When a track carriage overruns, the edge of its deck meets rubbery buffers, but the edge is thinner than a buffer. This piece spreads the contact. Heights are from the top of the guide rail that it passes over: the deck's edge lies from 19 to 45 mm, the buffer's 55 mm round face is centred at 30 mm, and a cover's lip hangs at 68 mm. Sideways there is 55 mm from the buffer's centre to the deck's corner. Two buffers share 117 J in the worst case, and nothing may stand proud to cut them. Four to a track, so 400 a year.

A buffer pressed by a 26 mm edge would be cut, not squeezed, so it needs a flat face larger than itself. I saw it from S235 flat bar, 100 x 60 x 10 mm; there is no profile to cut.

The 60 mm height is centred on the deck's edge at 32 mm, so the plate reaches from 2 to 62 mm. That covers the buffer's 2.5 to 57.5 mm, and clears the rail by 2 mm and the cover's lip by 6 mm. Above and below the deck it overhangs by an equal 17 mm, which 10 mm of steel carries without help.

Two M8 countersunk screws, 35 mm either side of the middle, go into the deck's edge. At that distance their shanks lie outside the buffer's 27.5 mm radius. The heads sink flush in 17.9 mm countersinks, because their rims come just inside the buffer's outline.

CAD program (FreeCAD, mm):

```python
"""Striker, lying on its back: z = 0 bears on the deck's edge, z = 10 faces the buffer, and y = 0 is 32 mm above the rail."""

import FreeCAD as App
import Part
from FreeCAD import Vector

CLEAR = {4: 4.5, 6: 6.6, 8: 9, 10: 11, 12: 13.5, 16: 17.5}
STRIKER_L = 100
STRIKER_H = 60
STRIKER_T = 10
STRIKER_SCREW_Y = 35
STRIKER_SINK = 17.92

part = Part.makeBox(STRIKER_L, STRIKER_H, STRIKER_T, Vector(-STRIKER_L / 2, -STRIKER_H / 2, 0))
sink_r = STRIKER_SINK / 2
for i in (-1, 1):
    x = i * STRIKER_SCREW_Y
    part = part.cut(Part.makeCylinder(CLEAR[8] / 2, STRIKER_T, Vector(x, 0, 0)))
    # 90 degree countersink: as deep as its radius
    part = part.cut(Part.makeCone(0, sink_r, sink_r, Vector(x, 0, STRIKER_T - sink_r)))

result = part
Part.show(result)
```
